A pet calls its owner by pawing the top of a small robot, and the whole top, about 117 mm wide and 52 mm long, is to be the button: under 5 N must work it and a 100 N stamp must not harm it. With the floor as datum and x toward the tail from the axle, the head below offers two upright guide bores, widening from 5 to 5.6 mm between z 85.5 and 110.4, at x −11, y ±47. Round each stands a spring of 9.6 mm diameter on a roof at z 105.5, which gives 1.5 N at 6.3 mm length and 0.24 N more per millimetre. The switch lies at x −15.5 with its tip at z 102.8, makes after 0.5 mm and bottoms at 1.5 mm, inside a collar 13 mm across, bored 8.2 mm, whose top is at z 108.5. The domed top peaks at z 120; the head's rim, about 113 by 48 mm inside, stands round the roof and ends 3.5 mm below the dome. Yearly need: 50,000.

Two posts, 4.6 mm across at the tip and tapered like the bores, guide the cap. They stand 94 mm apart, so a paw on either end presses at most about 12 mm outside a post. The worst push is on the front edge, 27 mm ahead of both posts: in the 25 mm bores the cap would jam there only at a friction above 25 / (2 × 27) = 0.46, and greased plastic has about 0.1. Ribs round each post end at z 111.8 and hold the springs at 6.3 mm. The cap then needs 3.0 N to start and 3.5 N when down, plus the switch's own force. On the front edge friction adds about a quarter: the 3.2 N at which the switch makes becomes 4.1 N, so the switch itself may take about 0.7 N if 5 N is to work it there.

A 3.2 mm plunger rests on the switch. Round it a ring stands 1 mm above the collar, so the switch makes at half travel and the cap stops 0.5 mm before the switch would bottom. A 100 N stamp gives about 1.8 MPa on the ring.

The shell is a 2 mm dome in PC-ABS, chosen for impact, with a skirt and two crossing webs beneath to stiffen it. Injection moulding forms it all in one vertical draw. A hole in the end of each post takes the screw and washer that keep the cap from lifting out.

CAD program (FreeCAD, mm):

```python
"""Head cap."""

import math

import FreeCAD as App
import Part
from FreeCAD import Vector

SIDES = (-1, 1)
WALL = 2
DRAFT = 0.7
PILOT = 1.75
BITE = 4.6
HEAD_X, BACK_FULLNESS = -11, 2.3
HEAD_ROWS = [  # height, reach in front of HEAD_X, reach behind it, half width, fullness in front (2 is an ellipse)
    (18, 40.2, 29, 64, 2.3), (34, 39.8, 28.6, 63.6, 2.16), (50, 38.8, 28.2, 63.2, 2.02), (66, 36.1, 27.7, 62.7, 2.02),
    (82, 32.8, 27.2, 61.7, 2.07), (98, 29.6, 26.3, 60.1, 2.14), (114, 26.4, 25.3, 58.4, 2.2), (130, 23.2, 24.3, 56.7, 2.25)]
CROWN, CROWN_R = (0.4, 120), (90, 270)  # top of the cap (x, z); its radii lengthwise and across
CAP_T = 2
CAP_TRAVEL = 1
CAP_POST = (-11, 47)
CAP_POST_D = 4.6
CAP_SEAT_Z = 111.8
ROOF_Z = 103.5
SLEEVE_Z = (85.5, 110.4)
COLLAR_Z = 108.5
COLLAR_D = 13
CALL_AT = (-15.5, 0)
CALL_TOP_Z = 102.8


def slope(angle=DRAFT):
    return math.tan(math.radians(angle))


def polar(r, angle, x=0):
    return x + r * math.cos(math.radians(angle)), r * math.sin(math.radians(angle))


def peg(x, y, root, tip, d):
    """A round pin, or the hole that one leaves: d across at its tip and wider at its root."""
    length = abs(tip - root)
    return Part.makeCone(d / 2 + length * slope(), d / 2, length, Vector(x, y, root), Vector(0, 0, tip - root))


def pilot(x, y, mouth, bottom):
    """The hole for a thread-forming screw: straight where the thread bites, drafted beyond."""
    rest = bottom - mouth - BITE
    straight = Part.makeCylinder(PILOT / 2, BITE, Vector(x, y, mouth))
    return straight.fuse(Part.makeCone(PILOT / 2, PILOT / 2 - rest * slope(1), rest, Vector(x, y, mouth + BITE)))


def rib(x0, x1, y0, y1, root, tip):
    """A rib that hangs from the height root and is drawn with draft to the height tip."""
    inset = (root - tip) * slope()
    # The wedge tapers along y, so it is turned upright
    wedge = Part.makeWedge(x0 + inset, tip, -y1 + inset, -y1, x0,
                           x1 - inset, root, -y0 - inset, -y0, x1)
    return wedge.rotated(Vector(0, 0, 0), Vector(1, 0, 0), 90)


def head_wire(ref, inset, height, start=0):
    """The head's outline at the height ref, moved in by inset and set at height. Its seam is at the point start."""
    low, high = next((a, b) for a, b in zip(HEAD_ROWS, HEAD_ROWS[1:]) if ref <= b[0])
    front, back, half, fullness = (a + (b - a) * (ref - low[0]) / (high[0] - low[0]) for a, b in zip(low[1:], high[1:]))
    points = []
    for k in range(start, start + 24):
        c, s = polar(1, 15 * k)
        length, n = (back, BACK_FULLNESS) if c > 0 else (front, fullness)
        reach = (abs(c) ** n + abs(s) ** n) ** (-1 / n)
        points.append(Vector(HEAD_X + (length - inset) * c * reach, (half - inset) * s * reach, height))
    curve = Part.BSplineCurve()
    curve.interpolate(Points=points, PeriodicFlag=True, Parameters=[float(k) for k in range(25)])
    return Part.Wire([curve.toShape()])


def head_prism(ref, *levels, start=0):
    """One outline of the head, ruled through levels of (inset, height)."""
    return Part.makeLoft([head_wire(ref, inset, z, start) for inset, z in levels], True, True)


def over_crown(drop=0):
    """All that lies over the cap's dome, lowered by drop."""
    points = []
    for angle in (140, 95, 50):
        x, z = polar(CROWN_R[0] - drop, angle, CROWN[0])
        points.append(Vector(x, 0, CROWN[1] - CROWN_R[0] + z))
    first, middle, last = points
    arc = Part.Arc(first, middle, last).toShape()
    rest = Part.makePolygon([last, Vector(last.x, 0, 170), Vector(first.x, 0, 170), first])
    face = Part.Face(Part.Wire([arc] + rest.Edges))
    centre, axis = Vector(0, 0, CROWN[1] - CROWN_R[1]), Vector(1, 0, 0)
    return face.rotated(centre, axis, -22).revolve(centre, axis, 44)


def ribbed_post(x, y, d, tip, *steps):
    """A post under the cap, with four ribs for each step of (seat, reach), that end at the height seat."""
    ribs = []
    for seat, reach in steps:
        ribs.append(rib(x - reach, x + reach, y - 0.85, y + 0.85, 118, seat))
        ribs.append(rib(x - 0.85, x + 0.85, y - reach, y + reach, 118, seat))
    cross = ribs[0].multiFuse(ribs[1:]).removeSplitter()
    return peg(x, y, 118, tip, d).fuse(cross).cut(over_crown(1))


cap = head_prism(112, (0.2, 100), (0.6, 125)).cut(over_crown())
top = max(cap.Faces, key=lambda f: f.CenterOfMass.z)
cap = cap.makeFillet(1.1, top.Edges)
cap = cap.common(over_crown(CAP_T))

# Skirt, two webs, greased guide posts with spring seats, and the call switch's plunger, in a ring that stops on the head's collar
skirt = head_prism(112, (WALL + 0.7, 100), (WALL + 0.3, 125)).cut(head_prism(112, (WALL + 1.7, 99), (WALL + 2.1, 126)))
cap = cap.fuse(skirt.common(over_crown(CAP_T + 3)).cut(over_crown(1)))
for web in (rib(-45, 20, -0.75, 0.75, 119, 104), rib(CALL_AT[0] - 0.75, CALL_AT[0] + 0.75, -39, 39, 119, 104)):
    # The seam is at the side of the head, clear of the ends of the webs
    web = web.common(head_prism(112, (WALL + 1.2, 100), (WALL + 1.2, 125), start=6))
    cap = cap.fuse(web.common(over_crown(CAP_T + 3.3)).cut(over_crown(1)))
for side in SIDES:
    x, y = CAP_POST[0], side * CAP_POST[1]
    cap = cap.fuse(ribbed_post(x, y, CAP_POST_D, SLEEVE_Z[0], (CAP_SEAT_Z, 5.2)))
    cap = cap.cut(pilot(x, y, SLEEVE_Z[0], SLEEVE_Z[0] + 16))
stop = COLLAR_Z + CAP_TRAVEL
cap = cap.fuse(ribbed_post(*CALL_AT, 3.2, CALL_TOP_Z, (stop, COLLAR_D / 2 - 1), (ROOF_Z + CAP_TRAVEL, 3.5)))
ring = peg(*CALL_AT, 119, stop, COLLAR_D - 0.4).cut(peg(*CALL_AT, stop, 119, COLLAR_D - 3.8))
cap = cap.fuse(ring.cut(over_crown(1)))

result = cap.removeSplitter()
Part.show(result)
```
